Top plate of a small linear servo; it guides the output and carries the unit. 10,000 a year, from tools without moving cores.

Datum: cam disc's axis, on the housing's top face; x along the stroke.
- Bracket: M2 at (-9.6, 10.8), (11.4, -7.3); 1.4 mm pin holes, 2 deep, at (7.9, 10.95), (-8.2, -8.1). It touches only beyond y = ±6.5.
- Housing: M1.6 screws at (-7.85, -9.8), (-9.55, 7.4), (12.8, 4.05); round 2.6 mm seats, 1.4 deep, at the first two, the first 0.2 longer in y.
- Disc: teeth 19.7 across up to z = 0.7, body 18.2 up to 2.2, pivot 1.42 from 2.25 to 3.4.
- Slider: blocks 2.4 wide, x = ±1.6 to ±8.5, tops at 3.05 (front), 2.9 (rear).
- 0.8 mm wire on the front block leaves toward +x and must stay down.
- Cross shaft at x = 10.95, z = 0: 0.9 journals ending at y = -3.35 and 12.1, 3.2 worm at y = 0, 4.2 wheel at y = 8.1.
- Motor: 4 mm can along x at y = 8.7, z = -3.06, front face at x = 7.9; glued into the housing, and must stay down if the glue lets go.
- Output 1 N, about 5 N if blocked mid-stroke.

Pivot, slider and bracket all refer to this piece, so I make it one zinc die casting and cut the five threads afterwards.

A bridge 12.2 mm wide and 1.2 thick crosses the 19 mm window over the disc. It has a 1.5 mm bore for the pivot. On one side of the bore is a 2.5 mm slot for the front block, on the other a groove 0.6 deep for the rear one. Both start 1.4 mm from the axis, which leaves 0.65 mm of metal beside the bore and 0.2 mm beyond the blocks' travel.

At the output end a lug holds the wire down under an arch, 0.25 mm above it. The arch overhangs the plate's end and is open below, so that the die can draw straight. For the same reason the plate's end leans out by 1° toward the top under the lug: leaning in, like the plate's other sides, it would be an undercut of 0.03 mm.

Two 2.5 mm spigots enter the housing's seats and carry screw threads, which makes those threads longer. Over the shaft's journals the groove is 1.4 mm wide, so the plate keeps the shaft down without fighting the housing over its position.

The two locating pins are 1.3 mm at the foot, with no fillet there, which leaves them 0.1 mm of play in the bracket's holes. At 1.4 mm they would be as wide as their holes, and a 0.1 mm fillet round them would hold the bracket about 0.07 mm off the plate.

CAD program (build123d, mm):

```python
"""Guide plate."""

import math
from build123d import *

X_BACK, X_FRONT = -11.5, 14.5
Y_FAR, Y_NEAR = 12.9, -9.6
BULGE_R = 11.9
X_CHEEK = -10  # back edge beside the bulge
FAR_CORNER_R, NEAR_CORNER_R, NOOK_R = 1.5, 2, 0.6
DRAFT = 1
PLATE_T = 2.4
MODULE = 0.3
MESH_ROOM = 0.09  # added between disc and cross worm, since the load draws the disc that way
ADDENDUM = MODULE
WHEEL_TEETH = 12
WHEEL_Y = 6.95
MOTOR_WORM_D = 2.5
MOTOR_WORM_STARTS = 1
CROSS_WORM_D, CROSS_WORM_STARTS, CROSS_WORM_L = 2.6, 2, 3.6
DISC_TEETH = 62
WHEEL_HELIX = math.degrees(math.asin(MOTOR_WORM_STARTS * MODULE / MOTOR_WORM_D))
DISC_HELIX = math.degrees(math.asin(CROSS_WORM_STARTS * MODULE / CROSS_WORM_D))
WHEEL_PITCH_R = WHEEL_TEETH * MODULE / math.cos(math.radians(WHEEL_HELIX)) / 2
DISC_PITCH_R = DISC_TEETH * MODULE / math.cos(math.radians(DISC_HELIX)) / 2
AXLE_X = DISC_PITCH_R + CROSS_WORM_D / 2 + MESH_ROOM
COLLAR_L = WHEEL_Y - CROSS_WORM_L / 2
AXLE_END_L = 5.15
AXLE_L, AXLE_Y = COLLAR_L + 2 * AXLE_END_L, CROSS_WORM_L / 2 - AXLE_END_L
AXLE_SEAT_D, AXLE_SEAT_L, AXLE_WAY_D, AXLE_END_PLAY = 1, 0.9, 1.5, 0.2
AXLE_CAP_W = 1.4  # the housing alone locates the axle; the plate's wider groove only keeps it down
WORM_ROOM = 0.2
MOTOR_D = 4
MOTOR_Y = 8.7
MOTOR_DROP = WHEEL_PITCH_R + MOTOR_WORM_D / 2
POST_GAP = 0.05
STROKE = 4.5
CAM_PLAY = 0.15
GUIDE_PLAY = 0.1
STROKE_RESERVE = 0.3  # covers the cam's and the journals' play; the controller's limits trim the rest
THROW = (STROKE + STROKE_RESERVE) / 2
CAM_MEAN_R = 6.2
PIVOT_BORE = 1.5
LEAD_IN = 0.3
SLOT_W, LEDGE_H = 2.5, 0.65
NOSE_R = (SLOT_W - GUIDE_PLAY) / 2
SLIDER_TIP = CAM_MEAN_R - CAM_PLAY / 2
NOSE_X = SLIDER_TIP - NOSE_R
GROOVE_DEPTH, GROOVE_END_ROOM = 0.6, 0.3
WINDOW_R, EDGE_R, BLEND_R = 9.5, 0.2, 0.25
GEAR_ROOM_R, GEAR_ROOM_H = 10.2, 1.1
BRIDGE_W, BRIDGE_T, BRIDGE_INSET, BRIDGE_CORNER_R = 12.2, 1.2, 0.25, 0.6
SCALLOP_R = 2.3
RIM_W, RIM_H, RIM_BACK, RIM_CORNER_R = 6.2, 0.4, 0.2, 1.5
CHANNEL_W, CHANNEL_CORNER_R = 4.5, 0.7
SLOT_BACK = 1.4
LUG_T, LUG_H, LUG_DROP, LUG_CORNER_R, ARCH_H = 0.85, 2.5, 0.6, 2.1, 1.7
LUG_LEAN = 3.5  # of its inner face, where the die shuts on itself
WHEEL_WINDOW_L, WHEEL_WINDOW_W, WHEEL_WINDOW_Y = 4.2, 3, 8.1
WHEEL_ROOM_L, WHEEL_ROOM_H = 4.9, 1.4
PINS, PIN_D, PIN_H, PIN_TIP_R = [(7.9, 10.95), (-8.2, -8.1)], 1.3, 1.6, 0.3  # for 1.4 holes; no fillet at the foot, so that the bracket lies flat
MOUNTS, MOUNT_D = [(-9.6, 10.8), (11.4, -7.3)], 2  # M2
SCREWS, SCREW_D = [(-7.85, -9.8), (-9.55, 7.4), (12.8, 4.05)], 1.6  # M1.6
MOUNT_CHAMFER = 0.1
SPIGOTS = SCREWS[:2]
SPIGOT_D = 2.5
SPIGOT_H = 1.3
POST_X, POST_D = 7.1, 1.5  # stands just over the motor, should its glue let go


def level(z):
    return Plane.XY.offset(z)


def across_x(x, y=0, z=0):
    """A sketch plane square to X; its own x is Y and its own y is Z."""
    return Plane((x, y, z), x_dir=(0, 1, 0), z_dir=(1, 0, 0))


def across_y(y, x=0, z=0):
    """A sketch plane square to Y, which extrudes toward +Y."""
    return Plane((x, y, z), x_dir=(0, 0, 1), z_dir=(0, 1, 0))


def panel(x0, x1, y0, y1, r=0):
    """A rectangle between two corners."""
    with BuildSketch() as sketch:
        with Locations(((x0 + x1) / 2, (y0 + y1) / 2)):
            RectangleRounded(x1 - x0, y1 - y0, r) if r else Rectangle(x1 - x0, y1 - y0)
    return sketch.sketch


def corner(sketch, point):
    return sketch.vertices().sort_by_distance((*point, 0))[0]


def edges_at(part, z):
    return part.edges().filter_by(Plane.XY).filter_by_position(Axis.Z, z - 0.001, z + 0.001)


def outline(inset=0):
    """The plan of the body: a rectangle that bulges round the disc."""
    back, front, far, near, cheek, bulge = X_BACK + inset, X_FRONT - inset, Y_FAR - inset, Y_NEAR + inset, X_CHEEK + inset, BULGE_R - inset
    nooks = (math.sqrt(bulge**2 - near**2), near), (cheek, -math.sqrt(back**2 - cheek**2))
    with BuildSketch() as plan:
        with BuildLine():
            Polyline(nooks[0], (front, near), (front, far), (back, far), (back, 0))
            RadiusArc((back, 0), nooks[1], back)
            Polyline(nooks[1], (cheek, -bulge), (0, -bulge))
            RadiusArc((0, -bulge), nooks[0], -bulge)
        make_face()
        fillet([corner(plan, p) for p in ((back, far), (front, far))], FAR_CORNER_R - inset)
        fillet([corner(plan, p) for p in ((front, near), (cheek, -bulge))], NEAR_CORNER_R - inset)
        fillet([corner(plan, p) for p in nooks], NOOK_R)
    return plan.sketch


def axle_way(width=0):
    """The axle's two seats, round in the housing and drawn out to a width in the plate, with the free way between them."""
    with BuildPart() as way:
        with BuildSketch(across_y(AXLE_Y - AXLE_END_PLAY / 2, AXLE_X)):
            SlotOverall(width, AXLE_SEAT_D, rotation=90) if width else Circle(AXLE_SEAT_D / 2)
        extrude(amount=AXLE_L + AXLE_END_PLAY)
        with BuildSketch(across_y(AXLE_Y + AXLE_SEAT_L, AXLE_X)):
            Circle(AXLE_WAY_D / 2)
        extrude(amount=AXLE_L - 2 * AXLE_SEAT_L)
    return way.part


def lug_back():
    return Plane((X_FRONT, 0, PLATE_T), x_dir=(0, 1, 0), z_dir=(math.cos(math.radians(LUG_LEAN)), 0, -math.sin(math.radians(LUG_LEAN))))


def arch(length=LUG_T):
    """The opening in the lug, open below, that the link wire passes."""
    with BuildPart() as opening:
        with BuildSketch(across_x(X_FRONT, 0, PLATE_T + ARCH_H - SLOT_W / 2)):
            Circle(SLOT_W / 2)
            Rectangle(SLOT_W, ARCH_H + LUG_DROP, align=(Align.CENTER, Align.MAX))
        extrude(amount=length)
    return opening.part


def foot(wall, z, x0):
    """The lowest part of a wall that stands on level z, with the blend round it, from x0 to just short of the lug end."""
    with BuildPart() as blend:
        with BuildSketch(level(z)):
            Rectangle(4 * X_FRONT, 4 * Y_FAR)
        ground = extrude(amount=-BLEND_R)
        add(wall)
        fillet([e for e in edges_at(blend, z) if e.length < ground.bounding_box().size.Y / 1.5], BLEND_R)
        with BuildSketch(level(z)):
            add(panel(x0, X_FRONT - 2 * BRIDGE_INSET, -Y_FAR, Y_FAR))
        extrude(amount=BLEND_R, mode=Mode.INTERSECT)
    return blend.part


def groove_plan():
    """The groove under the bridge, in which the slider's rear block runs."""
    end = NOSE_X + THROW + GROOVE_END_ROOM
    with BuildSketch() as plan:
        add(panel(-end, -SLOT_BACK, -SLOT_W / 2, SLOT_W / 2))
        with Locations((-end, 0)):
            Circle(SLOT_W / 2)
    return plan.sketch


tapped = True

bridge_top = PLATE_T + BRIDGE_T
worm_room = CROSS_WORM_D / 2 + ADDENDUM + WORM_ROOM
with BuildPart() as bridge:
    with BuildSketch(level(PLATE_T)) as plan:
        Circle(-X_BACK - BRIDGE_INSET)
        add(panel(0, X_FRONT - BRIDGE_INSET, -BULGE_R, BULGE_R))
        Rectangle(3 * X_FRONT, BRIDGE_W, mode=Mode.INTERSECT)
        with Locations(MOUNTS[1]):
            Circle(SCALLOP_R, mode=Mode.SUBTRACT)
        fillet([corner(plan, (x, y)) for x in (X_BACK, X_FRONT) for y in (-BRIDGE_W / 2, BRIDGE_W / 2)], BRIDGE_CORNER_R)
    extrude(amount=BRIDGE_T, taper=2 * DRAFT)
    fillet(bridge.edges().group_by(Axis.Z)[-1], EDGE_R / 2)
with BuildPart() as rim:
    with BuildSketch(level(bridge_top)) as plan:
        add(panel(RIM_BACK, X_FRONT, -RIM_W / 2, RIM_W / 2))
        fillet(plan.vertices().group_by(Axis.X)[0], RIM_CORNER_R)
    extrude(amount=RIM_H)
    fillet(rim.edges().group_by(Axis.Z)[-1].sort_by(Axis.X)[:-1], EDGE_R / 2)
with BuildPart() as lug:
    with BuildSketch(across_x(X_FRONT)) as face:
        add(panel(-RIM_W / 2, RIM_W / 2, PLATE_T - LUG_DROP, PLATE_T + LUG_H))
        fillet(face.vertices().group_by(Axis.Y)[-1], LUG_CORNER_R)
    extrude(amount=LUG_T)
    fillet(lug.edges().group_by(Axis.X)[-1].sort_by(Axis.Z)[1:], EDGE_R)
with BuildPart() as plate:
    extrude(outline(), PLATE_T, taper=DRAFT)
    fillet(plate.edges().group_by(Axis.Z)[-1], EDGE_R)
    add(foot(bridge.part, PLATE_T, -WINDOW_R))
    # Window and room for the disc
    with BuildSketch():
        Circle(WINDOW_R + PLATE_T * math.tan(math.radians(DRAFT)))
    extrude(amount=PLATE_T + BLEND_R, taper=DRAFT, mode=Mode.SUBTRACT)
    with BuildSketch():
        Circle(GEAR_ROOM_R)
    extrude(amount=GEAR_ROOM_H, taper=3 * DRAFT, mode=Mode.SUBTRACT)
    # Bridge, rim and lug are cast in one with the plate; the rim runs on over the edge of the pivot's hole
    add(bridge.part)
    add(foot(rim.part, bridge_top, X_BACK))
    Hole(PIVOT_BORE / 2)
    add(rim.part)
    with BuildSketch(level(PLATE_T)):
        add(groove_plan())
    extrude(amount=GROOVE_DEPTH, mode=Mode.SUBTRACT)
    # The lower die half forms the plate's end under the lug, so there it leans out toward the top
    lug_under, end_back = PLATE_T - LUG_DROP, X_FRONT - 2 * BRIDGE_INSET
    with BuildSketch():
        add(panel(end_back, 2 * X_FRONT, -RIM_W / 2, RIM_W / 2))
    extrude(amount=lug_under, mode=Mode.SUBTRACT)
    with BuildSketch(Plane.XZ):
        Polygon(
            (end_back, 0), (X_FRONT - lug_under * math.tan(math.radians(DRAFT)), 0), (X_FRONT, lug_under),
            (X_FRONT, bridge_top), (end_back, bridge_top), align=None,
        )
    extrude(amount=RIM_W / 2, both=True)
    add(lug.part)
    add(arch(), mode=Mode.SUBTRACT)
    # Channel, and in it the slot that guides the slider's block
    with BuildSketch(level(PLATE_T + LEDGE_H)) as plan:
        add(panel(SLOT_BACK, X_FRONT, -CHANNEL_W / 2, CHANNEL_W / 2))
        fillet(plan.vertices().group_by(Axis.X)[0], CHANNEL_CORNER_R)
    extrude(amount=LUG_H, mode=Mode.SUBTRACT)
    with BuildSketch(level(PLATE_T)):
        add(panel(SLOT_BACK, X_FRONT, -SLOT_W / 2, SLOT_W / 2))
    extrude(amount=LEDGE_H, mode=Mode.SUBTRACT)
    with BuildSketch(lug_back()):
        for width, above in ((SLOT_W, 0), (CHANNEL_W, LEDGE_H), (2 * RIM_W, BRIDGE_T + RIM_H)):
            add(panel(-width / 2, width / 2, above / math.cos(math.radians(LUG_LEAN)), 2 * LUG_H))
    extrude(amount=LUG_T, dir=(-1, 0, 0), mode=Mode.SUBTRACT)
    # Room for the cross shaft, and the window over its wheel
    add(axle_way(AXLE_CAP_W), mode=Mode.SUBTRACT)
    with BuildSketch(across_y(0, AXLE_X)):
        SlotCenterToCenter(WORM_ROOM, 2 * worm_room, rotation=90)
    extrude(amount=CROSS_WORM_L / 2 + 2 * WORM_ROOM, both=True, mode=Mode.SUBTRACT)
    with BuildSketch():
        with Locations((AXLE_X, WHEEL_WINDOW_Y)):
            RectangleRounded(WHEEL_ROOM_L, WHEEL_WINDOW_W + 2 * WORM_ROOM, 2 * EDGE_R)
    extrude(amount=WHEEL_ROOM_H, taper=2 * DRAFT, mode=Mode.SUBTRACT)
    with BuildSketch(level(WHEEL_ROOM_H)):
        with Locations((AXLE_X, WHEEL_WINDOW_Y)):
            RectangleRounded(WHEEL_WINDOW_L, WHEEL_WINDOW_W, EDGE_R)
    extrude(amount=PLATE_T - WHEEL_ROOM_H, taper=DRAFT, mode=Mode.SUBTRACT)
    # Locating pins above; spigots and the motor's post below
    with BuildSketch(level(PLATE_T)):
        with Locations(*PINS):
            Circle(PIN_D / 2)
    extrude(amount=PIN_H, taper=2 * DRAFT)
    fillet([e for e in edges_at(plate, PLATE_T + PIN_H) if e.is_closed], PIN_TIP_R)
    with BuildSketch():
        with Locations(*SPIGOTS):
            Circle(SPIGOT_D / 2)
    extrude(amount=-SPIGOT_H)
    chamfer(plate.edges().group_by(Axis.Z)[0], LEAD_IN / 2)
    with BuildSketch():
        with Locations((POST_X, MOTOR_Y)):
            Circle(POST_D / 2)
    extrude(amount=-(MOTOR_DROP - MOTOR_D / 2 - POST_GAP), taper=2 * DRAFT)
    if tapped:
        with Locations(*SCREWS):
            Hole(SCREW_D / 2)
        with Locations(*[(x, y, PLATE_T) for x, y in MOUNTS]):
            CounterSinkHole(MOUNT_D / 2, MOUNT_D / 2 + MOUNT_CHAMFER, counter_sink_angle=90)

result = plate.part
```
